- Two of these close round the round stem of a lamp's head, between two plates. Together they tilt about a bolt, and the stem rolls in them.
- Datum: the bolt's axis where it crosses the mid-plane between the plates.
- Plates: inner faces 6.5 mm from the mid-plane, outer faces 8. Their edges are cut to stop a 4 mm peg that circles the bolt at 10 mm, opposite the stem.
- Bolt: M5, pressing the stack with 250 N. A nylon washer, 10 mm across and 1 thick, goes between part and plate.
- Stem: 10 mm journal, 18 long, centred on an axis 9.3 mm from the datum. At each end a lug 2.6 long and 40 degrees wide stands out to 6.2 mm radius.
- Roll must hold 92 N mm and stop after 270 degrees; tilt must hold 170 N mm. The stem must not pull out.
- 60,000 a year.

Bearing, clamp and stops in one small piece call for zinc die casting. The channel for the journal is cut 0.3 mm short of half round, and the heel on the far side of the bolt reaches the mid-plane. So the two heels meet, and the bolt closes the channels on the stem. Of 250 N the journal gets 250 × 10/19.3 = 130 N, good for roughly 250 N mm of roll at a friction of 0.2. The nylon washers hold about 390 in tilt.

The channel is 12 mm long and fits between the lugs with 0.4 mm to spare at each end, so they keep the stem in. Beside it, 25 degree teeth meet the lugs; two halves make 50, which leaves 270 degrees of roll. The heel carries the 4 mm peg, as high as the plate's outer face. A pocket 0.5 mm deep locates the washer. Side walls and bolt hole have 1.5 degrees of draft.

CAD program (CadQuery, mm):

```python
"""Half bearing."""

import math
import cadquery as cq

EDGE = 0.5  # radius of the outline's small corners, beside the channel
BAR = 10
PLATE_T = 1.5
NECK_HOLE = 5.3
WASHER_T = 1.5
STEM_COLLAR_D = 12.4
JOURNAL_D = 10
JOURNAL_L = 18
BEARING_DRAFT = 1.5
TOOTH_ANGLE = 25
LUG_PLAY = 0.4
BEARING_R, BEARING_LIP, BEARING_GAP, CHANNEL_L, BOLT_DROP = 6.5, 1, 0.3, 12, 9.3
HEEL_AT, HEEL_W, PEG_D = 10, 6, 4  # the heel of each half bearing carries a peg, which meets the plates' edges
NECK_WASHER_D, NECK_WASHER_T, POCKET_DEPTH = 10, 1, 0.5  # nylon washers in the half bearings' pockets
GAP = BAR + 2 * WASHER_T  # between the plates
INNER, OUTER = GAP / 2, GAP / 2 + PLATE_T
BEARING_H = INNER - NECK_WASHER_T + POCKET_DEPTH


def outline(corners):
    """A face with straight sides; each corner is (x, y, radius)."""
    points = [c[:2] for c in corners]
    face = cq.Sketch().polygon(points + points[:1])
    for x, y, r in corners:
        if r:
            face = face.reset().vertices(cq.selectors.NearestToPointSelector((x, y, 0))).fillet(r)
    return face.reset()


def bolt_core():
    """The tapered hole for the neck bolt."""
    depth = BEARING_H - POCKET_DEPTH
    radius = NECK_HOLE / 2 + depth * math.tan(math.radians(BEARING_DRAFT))
    return cq.Workplane("XY").circle(radius).extrude(depth, taper=BEARING_DRAFT)


shelf = BOLT_DROP - STEM_COLLAR_D / 2 - LUG_PLAY
channel, end, heel = CHANNEL_L / 2, JOURNAL_L / 2 - LUG_PLAY, HEEL_W / 2
half = [
    (heel, -HEEL_AT - heel, PEG_D / 2),
    (heel, -BEARING_R, heel),
    (end, -shelf, 1),
    (end, shelf, EDGE),
    (channel, shelf, EDGE),
    (channel, BOLT_DROP + JOURNAL_D / 2 + BEARING_LIP, 1),
]
block = (
    cq.Workplane("XY", origin=(0, 0, BEARING_GAP))
    .placeSketch(outline(half + [(-x, y, r) for x, y, r in half[::-1]]))
    .extrude(BEARING_H - BEARING_GAP, taper=BEARING_DRAFT)
)

# a tooth at each end of the channel
slope = math.tan(math.radians(TOOTH_ANGLE))
reach = BOLT_DROP - 1
teeth = (
    cq.Workplane("YZ", origin=(0, BOLT_DROP, 0))
    .polyline([(-reach, BEARING_GAP), (-BEARING_GAP / slope, BEARING_GAP), (-reach, reach * slope)])
    .close()
    .extrude(JOURNAL_L / 2 - LUG_PLAY - 0.1, both=True)
)

# the two heels meet, so that the bolt closes the channels on the journal
peg = cq.Workplane("XY", origin=(0, -HEEL_AT, 0)).circle(PEG_D / 2).extrude(OUTER)

pocket = (
    cq.Workplane("XY", origin=(0, 0, BEARING_H - POCKET_DEPTH))
    .circle(NECK_WASHER_D / 2 + 0.1)
    .extrude(POCKET_DEPTH)
)
journal = (
    cq.Workplane("YZ", origin=(0, BOLT_DROP, 0))
    .circle(JOURNAL_D / 2)
    .extrude(JOURNAL_L / 2, both=True)
)

result = block.union(teeth).union(peg).cut(pocket).cut(journal).cut(bolt_core())
```
